A loose cover plate, 710 x 162 mm and 1.4 kg, shuts the slots in an insulating deck beside live 10 kV contacts, and it needs a seat that lifts it off the deck and off the porcelain insulators in front. The seat stands on the top flange of an earthed steel beam, 38.1 mm deep: the deck, 6.35 mm thick, covers the front 16 mm of it, the porcelain rises 3.9 mm above it, and two M6 threads lie 10 mm from its rear edge, 340 mm to each side of the middle. The cover's rear edge is flush with the beam's and the rest overhangs to the front; the gap between cover and deck must not pass a 12 mm finger, and 150 seats are needed a year.

Height is the one real choice here. It must exceed the deck's 6.35 mm, and it must stay under 18.35 mm, or a 12 mm finger would pass between deck and cover. Standard 12.7 mm sheet lies in between: it leaves 6.35 mm over the deck and 8.8 mm over the porcelain.

The deck leaves 22.1 mm of the flange free, so the strip is 20 mm wide and 2.1 mm remain between the two. It runs the cover's full 710 mm, so no opening is left under the rear edge.

The overhanging cover tips about the strip's front edge. Its 14 N act 61 mm in front of that edge and the screws hold 10 mm behind it, which makes about 40 N a screw. Two 6.6 mm holes are therefore enough.

GPO-3 laminate adds no earthed metal near the contacts. A strip with square ends needs only a saw and a drill.

The model, in FreeCAD:

```python
"""Deck packer, the seat under the cover.

z = 0 is its top, on which the cover lies; the beam's flange is at z = -12.7. The screws lie on the x axis, 10 mm from the beam's rear edge.
"""

import FreeCAD as App
import Part
from FreeCAD import Vector

FLAT_13 = 12.7
CLEAR = {5: 5.5, 6: 6.6, 8: 9, 10: 11, 12: 13.5, 16: 17.5, 20: 21}
REAR_DECK_SCREW_Y = 340
DECK_PACKER = (20, FLAT_13)
REAR_DECK_W = 2 * REAR_DECK_SCREW_Y + 30


def holes(shape, d, points):
    """Holes at points, through the packer."""
    depth = DECK_PACKER[1]
    drills = [Part.makeCylinder(d / 2, depth + 2, Vector(x, y, -depth - 1)) for x, y in points]
    return shape.cut(drills)


def grid(xs, ys):
    return [(x, y) for x in xs for y in ys]


def both(value, middle=0):
    return (middle - value, middle + value)


REAR_DECK_SCREWS = grid(both(REAR_DECK_SCREW_Y), [0])

width, thickness = DECK_PACKER
packer = Part.makeBox(REAR_DECK_W, width, thickness, Vector(-REAR_DECK_W / 2, -width / 2, -thickness))
packer = holes(packer, CLEAR[6], REAR_DECK_SCREWS)

result = packer
Part.show(result)
```
